- One of two side plates of the bracket that carries a glass gripper and lets it tilt 16 degrees.
- Datum: the gripper's turning axis where it meets the glass. Sizes run back from the glass and up from the axis. The inner face is 45 mm beside the axis.
- Tilt pivot: a 12 mm shoulder screw, 5 mm under its head, 167 mm back and 84 mm up.
- Hangs from: a 42.4 mm gooseneck tube that falls toward the glass, at 24 degrees to the axis when the glass leans most. Its middle runs 50 mm above the pivot, measured square to the tube. The saddle under it, 84 mm wide, goes between the side plates, and the saddle's lugs take the shoulder screws.
- Welded inside: the turning joint's end plate, 218.5 to 228.5 mm back, reaching 43 mm above and below the axis.
- Welded 276 mm back and 144 mm up: a 22 mm handle tube outside, a 20 mm cross tube inside.
- Welded outside: a lock-pin lug, 83 to 98 mm back, 36 mm high, centred on the axis.
- Welded inside, 2 mm in from the sloping lower rear edge: a 4 mm closing plate, 130 mm long.
- The turning frame's back is 70.5 mm from the glass.
- Load: 400 N at the pivot.
- 150 a year.

The outline simply joins the four places that have to be held. At the front it ends 82 mm from the glass: that just covers the lock-pin lug and leaves 11.5 mm to the turning frame. Its lower edge runs 46 mm under the axis, 3 mm past the end plate, and behind that plate it goes on for 5 mm. Both margins give the welds a ledge.

From there the plate rises to the rear, where a broad heel surrounds the handle's and cross tube's ends. The closing plate follows the straight sloping edge under the heel. The top edge runs level with the gooseneck's underside. The pivot lies in the full plate between front and heel.

S235 plate of 4 mm is enough: 400 N on a 12 mm pin is 8 MPa. It also leaves 1 mm of play under the 5 mm shoulder, so the bracket can tilt freely.

The laser cuts the whole shape, with 4 mm corners. It leaves the pivot hole at 11 mm. This is drilled out and reamed to the drawn 12 mm in line with the opposite plate after welding, as the heat moves both.

CAD program (CadQuery, mm):

```python
"""Bracket cheek, drawn flat with its inner face on z = 0: x runs toward the glass, y up from the turning axis."""

from math import cos, radians, sin
import cadquery as cq


def polar(radius, angle):
    return radius * cos(radians(angle)), radius * sin(radians(angle))


CUPS_AHEAD, CUPS_BELOW, PANE_LEAN = 102, 1200, 18
JOINT_FLANGE_T = 10
SHAFT_END = -148
NECK_D = 42.4
NECK_BACK = 265
NECK_KNEE = -790
NECK_SLOPE = 42
CUP_H = 35
RAIL_SIZE = 25
CUP_BLOCK = 30
RAIL_X = -CUP_H - CUP_BLOCK / 2
CARRIER_T = 8
SPIN_X = RAIL_X - RAIL_SIZE / 2 - CARRIER_T + SHAFT_END
BRACKET_T = 4
BRACKET_FRONT = -82
BRACKET_FLOOR = -46
SADDLE_RUN = (200, 385)  # along the gooseneck's last leg
BRACKET_HEEL, BRACKET_WAIST, BRACKET_BROW = (-345, 145), (SPIN_X - JOINT_FLANGE_T - 5, 55), (BRACKET_FRONT, 55)
TILT_RUN = 360
TILT_BELOW = 50
TILT_PIN_D = 12


def neck_point(run, below=0):
    """A point along the gooseneck's last leg, or under it."""
    (x, z), (dx, dz) = polar(run, -NECK_SLOPE), polar(below, -NECK_SLOPE - 90)
    return x + dx - NECK_BACK, z + dz + NECK_KNEE


def in_gripper(x, z):
    """A point of the gooseneck's plane, measured square to the pane."""
    x, z = x - CUPS_AHEAD, z + CUPS_BELOW
    c, s = polar(1, PANE_LEAN)
    return x * c - z * s, x * s + z * c


def tilt_pivot():
    return in_gripper(*neck_point(TILT_RUN, TILT_BELOW))


ridge = [in_gripper(*neck_point(run, NECK_D / 2)) for run in (SADDLE_RUN[1] + 25, SADDLE_RUN[0] - 3)]
outline = [
    *ridge,
    BRACKET_HEEL,
    BRACKET_WAIST,
    (BRACKET_WAIST[0], BRACKET_FLOOR),
    (BRACKET_FRONT, BRACKET_FLOOR),
    BRACKET_BROW,
]

result = (
    cq.Workplane("XY")
    .polyline(outline)
    .close()
    .extrude(BRACKET_T)
    .edges("|Z")
    .fillet(4)
    .faces(">Z")
    .workplane(origin=(0, 0, 0))
    .pushPoints([tilt_pivot()])
    .hole(TILT_PIN_D)
)
```
